A servo motor drives the swivel reducer of a robot arm through this part. Measure from the reducer's mounting face, positive into the reducer. The motor's 19 mm shaft ends at +14; it has a 6 mm key standing 2.5 mm proud, and an M5 thread 14 deep in its end. The part must drive two planet gears of 51 teeth, module 1, which lie from +52 to +62 with their centres 34 mm off the axis. On the way there it passes a 33 mm bore as far as +19.5, then 22 mm bores in discs that orbit by 1.1 mm. Torque peaks at 13 N m and speed at 4,400 rpm, in grease. 300 a year.

Planet centres at 34 mm with module 1 leave 17 teeth for the sun. Two meshes share the load: 13 N m / 8.5 mm / 2 = 765 N each. On 10 mm of face that is about 255 MPa at the tooth root, so the part is 16MnCr5, turned, hobbed and case-hardened.

The hub is 30 mm across, inside the 33 mm bore, and then tapers to 19 mm. The orbiting discs leave 19.8 mm free, so 0.4 mm remains all round. Behind the teeth the stem drops to 14 mm for 15.5 mm of length. That is below the root diameter, so the hob can run out.

The bore stops against the shaft's end, which sets the teeth's place. A long M5 screw through a 5.5 mm hole holds the part there. An inner groove at the end of the keyway gives the slotting tool somewhere to finish.

The model, in build123d:

```python
"""Main pinion."""

import math
from collections import namedtuple
from build123d import *

LEAD = 0.5
CLEAR = {3: 3.4, 4: 4.5, 5: 5.5, 6: 6.6, 8: 9, 10: 11, 16: 18}


def polar(radius, degrees):
    return radius * math.cos(math.radians(degrees)), radius * math.sin(math.radians(degrees))


SERVO_SHAFT = 19
SERVO_SHAFT_L = 40
Cycloid = namedtuple("Cycloid", "flange body flange_from flange_to case_pcd case_m bore carrier carrier_pcd carrier_m pins pin throw module eccentric o_ring "
                                "case_screws disc way", defaults=(12, 10.5, 22))  # disc: its width; way: the bore that the pinion passes
RV42 = Cycloid(159, 136, 27, 50, 147, 6, 126, 112, 84, 10, 118, 5, 1.1, 1, 22, 100)
SUN_TEETH = 17
RV_FRONT = 20
RV_REAR = 10
RV_GEARS = 10
RV_GAP = 0.5
MOTOR_WALL = 26
PINION_FROM, PINION_RELIEF = -14, 15.5
SHAFT_END = SERVO_SHAFT_L - MOTOR_WALL
KEY_W = 6
KEYWAY_DEPTH = 2.8
KEYWAY_RELIEF = (25.5, 3)


def rv_stack(rv):
    """Where the first disc, the second disc and the carrier's rear flange begin."""
    return [RV_FRONT + k * (rv.disc + RV_GAP) for k in range(3)]


def rv_length(rv):
    return rv_stack(rv)[2] + RV_REAR + RV_GEARS


def pinion_teeth(rv):
    """Where they begin and end."""
    return rv_length(rv) - RV_GEARS, rv_length(rv) + 1


ADD = Mode.ADD
CUT = Mode.SUBTRACT


def outline(points, radius=0):
    area = sum(a[0] * b[1] - a[1] * b[0] for a, b in zip(points, [*points[1:], points[0]]))
    with BuildSketch() as sketch:
        Polygon(*(points if area > 0 else points[::-1]), align=None)
        if radius:
            fillet(sketch.vertices(), radius)
    return sketch.sketch


def discs(d, *places):
    with BuildSketch() as sketch:
        with Locations(*(places or [(0, 0)])):
            Circle(d / 2)
    return sketch.sketch


def prism(sketch, start, end, plane=Plane.XY, mode=ADD, taper=0):
    extrude(plane.offset(start) * sketch, abs(end - start), plane.z_dir * math.copysign(1, end - start), taper=taper, mode=mode)


def block(x0, x1, y0, y1, z0, z1, radius=0, mode=ADD):
    prism(outline([(x0, y0), (x1, y0), (x1, y1), (x0, y1)], radius), z0, z1, mode=mode)


def turned(profile, plane=Plane.XY, mode=ADD):
    """A profile of (radius, height), revolved about the plane's normal."""
    revolve(Plane(plane.origin, plane.x_dir, -plane.y_dir) * outline(profile), Axis(plane.origin, plane.z_dir), mode=mode)


def rod(d, start, end, plane=Plane.XY, bore=0, mode=ADD):
    turned([(bore / 2, start), (d / 2, start), (d / 2, end), (bore / 2, end)], plane, mode)


def tooth_flank(module, teeth, backlash):
    """Radius and half angle of an involute tooth of 20 degrees, at its root, its base or root, its middle and its tip."""
    pitch, involute = module * teeth / 2, lambda a: math.tan(a) - a
    base, root, tip = pitch * math.cos(math.radians(20)), pitch - 1.25 * module, pitch + module
    half = lambda r: math.degrees((math.pi * module / 2 - backlash) / (2 * pitch) + involute(math.radians(20)) - involute(math.acos(min(base / r, 1))))
    return [(r, half(r)) for r in (root, max(base, root), pitch, tip)]


def spur_gear(module, teeth, backlash=0.08):
    root, *flank = tooth_flank(module, teeth, backlash)
    with BuildSketch() as sketch:
        with BuildLine():
            for k in range(teeth):
                at = 360 * k / teeth
                for side in (-1, 1):
                    ThreePointArc(*[polar(r, at + side * a) for r, a in flank])
                    if root != flank[0]:
                        Line(polar(root[0], at + side * root[1]), polar(flank[0][0], at + side * root[1]))
                Line(*[polar(flank[2][0], at + side * flank[2][1]) for side in (-1, 1)])
                Line(polar(root[0], at + root[1]), polar(root[0], at + 360 / teeth - root[1]))
        make_face()
    return sketch.sketch


def pinion_radii(rv):
    """Over the teeth, and in the relief behind them."""
    return rv.module * (SUN_TEETH / 2 + 1), rv.module * (SUN_TEETH / 2 - 1.5)


def pinion_profile(rv):
    (tip, stem), (start, finish), bore = pinion_radii(rv), pinion_teeth(rv), SERVO_SHAFT / 2
    relief = start - PINION_RELIEF
    return [(bore + LEAD, PINION_FROM), (14.5, PINION_FROM), (15, PINION_FROM + LEAD), (15, SHAFT_END + 2), (tip, SHAFT_END + 6), (tip, relief), (stem, relief),
            (stem, start), (tip, start), (tip, finish - LEAD), (tip - LEAD, finish), (CLEAR[5] / 2, finish),
            (CLEAR[5] / 2, SHAFT_END), (bore, SHAFT_END), (bore, PINION_FROM + LEAD)]


rv = RV42

with BuildPart() as pinion:
    turned(pinion_profile(rv))
    prism(discs(40) - spur_gear(rv.module, SUN_TEETH), *pinion_teeth(rv), mode=CUT)
    rod(KEYWAY_RELIEF[0], SHAFT_END - KEYWAY_RELIEF[1], SHAFT_END, mode=CUT)
    block(0, SERVO_SHAFT / 2 + KEYWAY_DEPTH, -KEY_W / 2, KEY_W / 2, PINION_FROM, SHAFT_END - KEYWAY_RELIEF[1], mode=CUT)

result = pinion.part
```
